A camera's tilt axis is turned by a plastic worm wheel. The wheel is screwed to the camera's cradle, which takes the torque. This hub only centres the wheel on the tilt shaft and keeps both from shifting sideways.

From the wheel's mid-plane:

- Wheel: acetal, 6.4 mm thick, 12 mm bore; it must stay on the hub while the cradle is fitted.
- Shaft: 6.33 mm, pushed through after the hub is in place. It has a flat 0.5 mm deep and 6 mm long, centred at 7.2 mm. The cradle's own screws hold the shaft with this flat to the front.
- Cradle: it lies on a flat on top of the wheel, 8.5 mm from the shaft's axis, and runs on at that height over the hub, which must not touch it.
- The yoke's cheeks stand 12 mm away on each side and must not be touched.
- The hub is locked to the shaft from the front with a key.

One per unit, 200 units a year.

With no torque to carry, the hub can be small. I turn it from brass C360, which cuts cleanly and takes a good thread in a short wall.

The seat is as long as the wheel is thick, 6.4 mm, and knurled to 12.06 mm. Pressed into the 12 mm bore, it bites in the acetal and holds the wheel without glue. It also fixes the hub's angle for good, so the hub is turned before pressing: with the collar toward you and the wheel's flat up, the M4 hole points right. That is the front, where the shaft's flat lies.

Beside it, a collar of 16 mm diameter and 8 mm length stops the wheel and carries a radial M4 thread at 7.2 mm, right over the shaft's flat. The collar ends at 11.2 mm, which leaves 0.8 mm to the cheek. Its radius of 8 mm leaves 0.5 mm to the cradle.

The 6.35 mm bore has 0.02 mm of play, so the shaft slides through by hand, and its mouths are chamfered to guide it.

The part in FreeCAD (millimetres):

```python
"""Tilt hub."""

import FreeCAD as App
import Part
from FreeCAD import Vector

M4 = (4, 0.7)
EDGE = 0.3  # lead-in chamfer
KNURL = 0.06  # a knurled seat is so much over the bore that is pressed on it
SHAFT_D = 6.35
WHEEL_FACE = 6.4
TILT_HUB = (SHAFT_D, 12, 16)
HUB_L, HUB_SCREW_Z = 8, WHEEL_FACE / 2 + 4


def outline(points):
    points = [Vector(x, 0, z) for x, z in points]
    return Part.Face(Part.makePolygon(points + points[:1]))


def wheel_hub(bore, seat, outside, fit):
    """A seat for the wheel, so much over its bore, and a collar with a set screw."""
    r, s, R, half = bore / 2, (seat + fit) / 2, outside / 2, WHEEL_FACE / 2
    profile = outline([(r + EDGE, -half), (s - EDGE, -half), (s, EDGE - half), (s, half), (R, half), (R, half + HUB_L - EDGE), (R - EDGE, half + HUB_L),
                       (r + EDGE, half + HUB_L), (r, half + HUB_L - EDGE), (r, EDGE - half)])
    hub = profile.revolve(Vector(0, 0, 0), Vector(0, 0, 1), 360)
    screw = Part.makeCylinder(M4[0] / 2, R + 1, Vector(0, 0, HUB_SCREW_Z), Vector(1, 0, 0))
    return hub.cut(screw)


def make_tilt_hub():
    """Knurled where the wheel is pressed on."""
    return wheel_hub(*TILT_HUB, KNURL)


result = make_tilt_hub()
Part.show(result)
```
